At the top of a robot's steel mast, one part holds both shoulder drives, the neck and the neck's motor. Datum: the neck's axis, x forward.

- Mast: 50 mm square steel tube, centred at x = 39, below.
- Shoulder blocks, hung below: M5 threads at (-43.2, ±75.2) and (4.2, ±82.7).
- Neck support, on top: four 4.5 mm holes at (±22, ±56).
- Neck motor: axis at x = -70.9. It hangs on a plate below that slides 5 mm fore and aft to tension a belt, with slots for M4 at ±27 to the sides. Its 16 mm pulley stands above. Its four M3 screw heads, 5.5 mm wide and 3 mm high, stand on the sliding plate in a 31 mm square round the axis.
- A 19 mm cable sleeve comes down the neck's axis.
- The body is lowered over it all. Its waist is an oval 188 mm deep and 226 mm wide, centred at x = -18. A bracket in its chest comes down with it along the mast's front face, x = 64, so nothing may stand ahead of that face.
- Load: 250 N on either arm, 235 mm to the side.
- Yearly need: 150.

Everything here bolts to one level, so a flat plate does it, laser cut from S235 that welds to the mast.

Thickness follows from the lean. From the mast's side, 25 mm out, the load has a lever of 210 mm: 52.5 N m. If only the 50 mm beside the mast carried it, 8 mm plate would see 98 MPa and 6 mm plate 175. The shoulders sit behind the mast and add twist, so I take 8.

The outline is drawn round the fixings and tapers at both ends, so that it passes the waist. Its front edge ends flush with the mast, to let the chest bracket by, and any weld there is ground flush. A notch 40 mm wide, open at the back, lets the motor's pulley come up and slide, together with the screw heads, which take 36.5 mm. A 22 mm hole clears the cable sleeve. Holes for the neck support and motor plate are tapped M4, so no nuts are needed underneath. The shoulder screws pass through 5.5 mm holes from above.

The part in CadQuery (millimetres):

```python
"""Head plate. Caps the mast and carries both shoulders, the neck and its stepper; it is small enough for the waist to pass over it.

The origin lies on the plate's underside, 4 ahead of the neck's axis. SHOULDER_Z, MAST_TOP_Z and HEAD_PLATE_Z count from the floor.
"""

import math
import cadquery as cq

SHOULDER_X, SHOULDER_Y, SHOULDER_Z = -36, 158, 1148  # where the left arm's axis leaves the body's side
SHOULDER_TOE = 9  # the arms swing outward by this, to pass a screen on the robot's chest
NECK_X = -4
THIN_T = 2
CLEAR = {3: 3.4, 4: 4.5, 5: 5.5, 6: 6.6, 8: 9}  # ISO 273 medium
MAST_X = 35
MAST = 50
MAST_TOP_Z, HEAD_PLATE_T = 1184, 8
HEAD_PLATE_Z = MAST_TOP_Z + HEAD_PLATE_T  # top of the mast's head plate
HEAD_PLATE_EDGE = [(MAST_X + MAST / 2, 32), (34, 68), (8, 96), (-58, 88), (-62, 40), (-96, 34)]
CHEEK_OUT = 60
CHEEK_IN = 100
CHEEK_SCREWS = [(-(CHEEK_OUT + CHEEK_IN) / 2, s * 24) for s in (1, -1)]
BRIDGE_SCREWS = (112, 44)
SPINDLE_BORE = 19
BELT_CENTRES = 70.9
STEPPER_X = NECK_X - BELT_CENTRES
STEPPER_PLATE_SCREWS = [(0, 27), (0, -27)]
STEPPER_NOTCH = (48, 40)
SIDES = (1, -1)  # left, right


def sin(degrees):
    return math.sin(math.radians(degrees))


def cos(degrees):
    return math.cos(math.radians(degrees))


def corners(x, y):
    """Four points, x and y apart."""
    return [(i * x / 2, j * y / 2) for i in SIDES for j in SIDES]


def spots(frames, points):
    """Where points of these frames lie in plan."""
    return [frame.toWorldCoords(p).toTuple()[:2] for frame in frames for p in points]


CHEEKS = [
    cq.Plane((SHOULDER_X, s * SHOULDER_Y, SHOULDER_Z), xDir=(-sin(SHOULDER_TOE), s * cos(SHOULDER_TOE), 0), normal=(0, 0, 1))
    for s in SIDES
]  # x outward, z up
NECK_BRIDGE = cq.Plane((NECK_X, 0, HEAD_PLATE_Z), xDir=(0, 1, 0), normal=(0, 0, 1))
STEPPER_PLATE_AT = cq.Plane((STEPPER_X, 0, MAST_TOP_Z - THIN_T), xDir=(1, 0, 0), normal=(0, 0, 1))

notch = (
    cq.Workplane("XY", origin=(STEPPER_X - 20, 0, 0))
    .rect(STEPPER_NOTCH[0] + 40, STEPPER_NOTCH[1])
    .extrude(HEAD_PLATE_T)
    .edges("|Z")
    .fillet(4)
)

plate = (
    cq.Workplane("XY")
    .polyline(HEAD_PLATE_EDGE + [(x, -y) for x, y in HEAD_PLATE_EDGE[::-1]])
    .close()
    .extrude(HEAD_PLATE_T)
    .edges("|Z")
    .fillet(6)
    .cut(notch)
)

result = (
    plate.faces(">Z")
    .workplane(origin=(0, 0, 0))
    .pushPoints([(NECK_X, 0)])
    .hole(SPINDLE_BORE + 3)
    .pushPoints(spots(CHEEKS, CHEEK_SCREWS))
    .hole(CLEAR[5])
    .pushPoints(spots([NECK_BRIDGE], corners(*BRIDGE_SCREWS)) + spots([STEPPER_PLATE_AT], STEPPER_PLATE_SCREWS))
    .hole(4)
)
```
